The thigh support of our leg exerciser has an adjustable side member on each side of the leg. You have the outer, knee-side half: 4,000 a year.

All distances run along the member from the hip pivot, at the shortest setting. A 20 mm square tube comes from the hip and carries a sprung 8 mm button at 212 mm, facing the leg. The hip fitting ends at 23 mm, with a weld bead up to 3 mm beyond it. The knee fitting joins your part at 272 mm, and the knee pivot is at 300 mm. The user must be able to lengthen hip to knee from 300 to 400 mm in steps of 20.

Expect about 350 N along the member. If the knee is driven against its stop, the knee end may see 70 N m in the vertical plane. It is used indoors, and a cloth sling wraps round it.

The inner tube decides the section. A 25 x 25 x 2 tube has a 21 mm bore, which leaves 0.5 mm a side for coating and sliding. I saw it from 6063-T6 stock, 246 mm long, from 26 to 272 mm, so it clears the weld bead and meets the knee fitting.

In bending, 70 N m on a section modulus of about 1,270 mm³ gives 55 MPa. Beside the knee weld 6063-T6 softens to a yield of about 65 MPa, so only some 15% is left there. I'd load a welded sample to 70 N m before the first batch.

Six lock holes of 8.5 mm stand 20 mm apart, from 212 back to 112 mm. They are in the side wall facing the leg, at mid-height, where vertical bending stresses the wall least. The button bears on the 2 mm wall with 350 / (8 x 2) = 22 MPa.

One more 8.5 mm hole, in the outer side, drains the tube when it is washed before powder coating.

The part in OpenSCAD (millimetres):

```openscad
/*
Thigh rail. The hole on its outer side drains the tube when it is washed for coating; the lock holes are on its inner side.

x runs from the hip pivot toward the knee. z points away from the leg, not up, so down here is toward the leg.
*/

$fn = 96;
eps = 0.01;

TUBE = 25;
TUBE_WALL = 2;
TUBE_R = 2;
WELD_LAND = 3;  // a rail ends this far from the root of its slide, clear of the bead
HIP_WALL_X = 21;
BRACKET_T = 2;
THIGH_RAIL_X = [HIP_WALL_X + BRACKET_T + WELD_LAND, 272];
THIGH_DRAIN_X = 125;
THIGH_DRAIN_D = 8.5;
LOCKS = 6;
LOCK_PITCH = 20;
LOCK_HOLE = 8.5;
THIGH_LOCK_X = 212;

module tube_section(w, h, wall) {
    difference() {
        offset(r = TUBE_R)
            square([w - 2 * TUBE_R, h - 2 * TUBE_R], center = true);
        square([w - 2 * wall, h - 2 * wall], center = true);
    }
}

difference() {
    translate([THIGH_RAIL_X[0], 0, 0])
        rotate([90, 0, 90])
            linear_extrude(height = THIGH_RAIL_X[1] - THIGH_RAIL_X[0])
                tube_section(TUBE, TUBE, TUBE_WALL);

    translate([THIGH_DRAIN_X, 0, TUBE / 2 - 2 * TUBE_WALL])
        cylinder(d = THIGH_DRAIN_D, h = 2 * TUBE_WALL + eps);

    for (i = [0 : LOCKS - 1])
        translate([THIGH_LOCK_X - i * LOCK_PITCH, 0, -TUBE / 2 - eps])
            cylinder(d = LOCK_HOLE, h = 2 * TUBE_WALL + eps);
}
```
